The cover of a marking machine's head, open below and behind, also carries the operator's controls. Measure forward and up from the middle of its lower rear edge. A back plate, 404.8 mm wide and 187.8 mm high, has M4 nuts 13 mm forward: in its sides at heights 38 and 158, and in its top at x ±150. Two brackets offer side nuts 225 mm forward at height 38. The frame inside reaches 237 mm forward up to height 61, and a power supply reaches height 150 and 182.5 mm forward. A 212 mm wide screen stands on top, with M4 screws at x ±70, 84 and 100 mm forward, and its lead passes a 17 mm grommet hole between the rear pair. Three 19 mm push buttons belong at the right front, facing the operator. An earth stud is needed, and a corner may be pushed down with 100 N. Yearly need: 300.

I make it from one blank of 1.2 mm DC01, laser-cut and bent. Sides, slope and front fold down from the top, and only the corner seams are welded and dressed. Powder coat covers it, with the earth point masked.

It is 408 mm wide, 242 mm deep and 189 mm high. That leaves 0.4 mm each side of the back plate for coating and bending scatter, and about 4 mm in front of the frame.

The frame is low at the front, so the upper front edge can be cut back at 45 degrees over 71 mm. This gives a face about 100 mm long that looks up at the operator, and the buttons sit there about 40 mm apart. Screw holes are 5.2 mm for M4, to take up the bends' error. The corner push on thin sheet is still to be tested.

The model, in FreeCAD:

```python
"""Hood. The roots of the corner seams, on the inner faces of both sides, are left for the weld."""

import math
import FreeCAD as App
import Part
from FreeCAD import Vector

DOWN = Vector(0, 0, -1)
RIGHT = Vector(1, 0, 0)
EDGE_BREAK = 0.2
TABLE_D = 340  # depth
HOOD_W = 408
HOOD_H = 189
HOOD_T = 1.2
SLOPE = 71
HOOD_D = 242  # depth
HEAD_BACK = -TABLE_D / 2 + HOOD_D
SEAM = 0.2  # the corner seams are drawn as they are before welding
HOOD_SCREW_Y, HOOD_SCREW_Z, HOOD_TOP_SCREW_X, HOOD_HOLE = -13, (38, 158), (-150, 150), 5.2  # screws on the top and both sides
BUTTON_HOLE = 19  # 19 mm panel buttons
BUTTONS = {"start": (138, 29), "stop": (179, 29), "test": (158.5, 62)}  # across, and up the slope
HOOD_EARTH_AT = (-165, -50)
BEZEL_T = 8
SCREEN_Y = -32  # the screen's front face, measured like HEAD_BACK from the table's middle
SCREEN_SCREW_X = (-70, 70)
CASE_HOLE_Y = 12
GROMMET_D = 17
CASE_Y = SCREEN_Y + BEZEL_T + CASE_HOLE_Y
FIELD_Y = -50
STAY_Y = -103


def drill(shape, points, way, d, depth):
    """Holes from the points."""
    return shape.cut([Part.makeCylinder(d / 2, depth, Vector(*p), way) for p in points])


def rounded(points, radius):
    """The edges of an open line through the points, with its corners rounded."""
    edges, start = [], points[0]
    for before, p, after in zip(points, points[1:], points[2:]):
        m, n = (p - before).normalize(), (after - p).normalize()
        half = m.getAngle(n) / 2
        a, b = p - m * (radius * math.tan(half)), p + n * (radius * math.tan(half))
        middle = p + (n - m).normalize() * (radius / math.cos(half) - radius)
        edges += [Part.LineSegment(start, a).toShape(), Part.Arc(a, middle, b).toShape()]
        start = b
    return edges + [Part.LineSegment(start, points[-1]).toShape()]


def folded(outside, t, span):
    """Sheet bent with an inner radius of one thickness. The metal lies to the left of the line outside, seen against span, and all bends turn left."""
    points = [Vector(*p) for p in outside]
    normal = Vector(span).normalize()
    inward = [normal.cross((b - a).normalize()) for a, b in zip(points, points[1:])]
    inside = [p + (m + n) * (t / (1 + m.dot(n))) for p, m, n in zip(points, inward[:1] + inward, inward + inward[-1:])]
    edges = rounded(points, 2 * t)
    edges.append(Part.LineSegment(points[-1], inside[-1]).toShape())
    edges += rounded(inside[::-1], t)
    edges.append(Part.LineSegment(inside[0], points[0]).toShape())
    return Part.Face(Part.Wire(edges)).extrude(span)


def prism(outline, x, length):
    """A block along x from an outline of (y, z) points."""
    points = [Vector(x, y, z) for y, z in outline]
    return Part.Face(Part.makePolygon(points + points[:1])).extrude(Vector(length, 0, 0))


SLOPE_NORMAL = Vector(0, -math.sqrt(0.5), math.sqrt(0.5))


def on_slope(x, up):
    return (x, -HOOD_D + up * math.sqrt(0.5), HOOD_H - SLOPE + up * math.sqrt(0.5))


def hood_as_bent():
    """One blank: sides, slope and front fold down from the top, and the corner seams are welded and dressed. Origin: the middle of its lower rear edge."""
    x, t, crest, relief = HOOD_W / 2, HOOD_T, SLOPE - HOOD_D, 2.5
    inner, diagonal = t + SEAM, (t + SEAM) * math.sqrt(2)
    case_y, bezel_y = CASE_Y - HEAD_BACK, SCREEN_Y + BEZEL_T / 2 - HEAD_BACK

    front = folded([(-x, crest + 10, HOOD_H), (-x, crest, HOOD_H), (-x, -HOOD_D, HOOD_H - SLOPE), (-x, -HOOD_D, 0)], t, Vector(HOOD_W, 0, 0))
    corner = [(crest - 5, HOOD_H + 1), (crest + 2, HOOD_H - 6), (0, HOOD_H - 6), (0, HOOD_H + 1)]
    for start in (-x, x - 2 * t - 1):
        front = front.cut(prism(corner, start, 2 * t + 1))

    hood = folded([(x, 0, 0), (x, 0, HOOD_H), (-x, 0, HOOD_H), (-x, 0, 0)], t, Vector(0, inner - HOOD_D, 0))
    opening = [
        (crest + relief, HOOD_H),
        (-HOOD_D, HOOD_H),
        (-HOOD_D, HOOD_H - SLOPE - diagonal),
        (crest - relief - 1 + diagonal, HOOD_H - relief - 1),
        (crest + relief, HOOD_H - relief - 1),
    ]
    hood = hood.cut(prism(opening, -x, HOOD_W))
    hood = hood.fuse(front).removeSplitter()

    hood = drill(hood, [on_slope(*at) for at in BUTTONS.values()], SLOPE_NORMAL * -1, BUTTON_HOLE + 0.3, t)
    hood = drill(hood, [(-x, HOOD_SCREW_Y, z) for z in HOOD_SCREW_Z] + [(-x, FIELD_Y + STAY_Y - HEAD_BACK, HOOD_SCREW_Z[0])], RIGHT, HOOD_HOLE, HOOD_W)
    hood = drill(hood, [(u, HOOD_SCREW_Y, HOOD_H) for u in HOOD_TOP_SCREW_X] + [(u, v, HOOD_H) for u in SCREEN_SCREW_X for v in (case_y, bezel_y)], DOWN, HOOD_HOLE, t)
    hood = drill(hood, [(0, case_y, HOOD_H)], DOWN, GROMMET_D, t)
    hood = drill(hood, [(*HOOD_EARTH_AT, HOOD_H)], DOWN, 4, t)
    return hood.Solids[0]


def welded(p):
    return abs(abs(p.x) + HOOD_T - HOOD_W / 2) < 0.01 and p.y < SLOPE - HOOD_D and 0.01 < p.z < HOOD_H - 4 * HOOD_T


sheet = hood_as_bent()
t = HOOD_T

skins = [face for face in sheet.Faces if all(abs(edge.Length - t) > 0.001 for edge in face.Edges)]
rims = [edge for face in skins for edge in face.Edges if not edge.isClosed()]
outer = [edge for edge in rims if sum(edge.isSame(other) for other in rims) == 1]
result = sheet.makeChamfer(EDGE_BREAK, [edge for edge in outer if not welded(edge.CenterOfMass)])
Part.show(result)
```
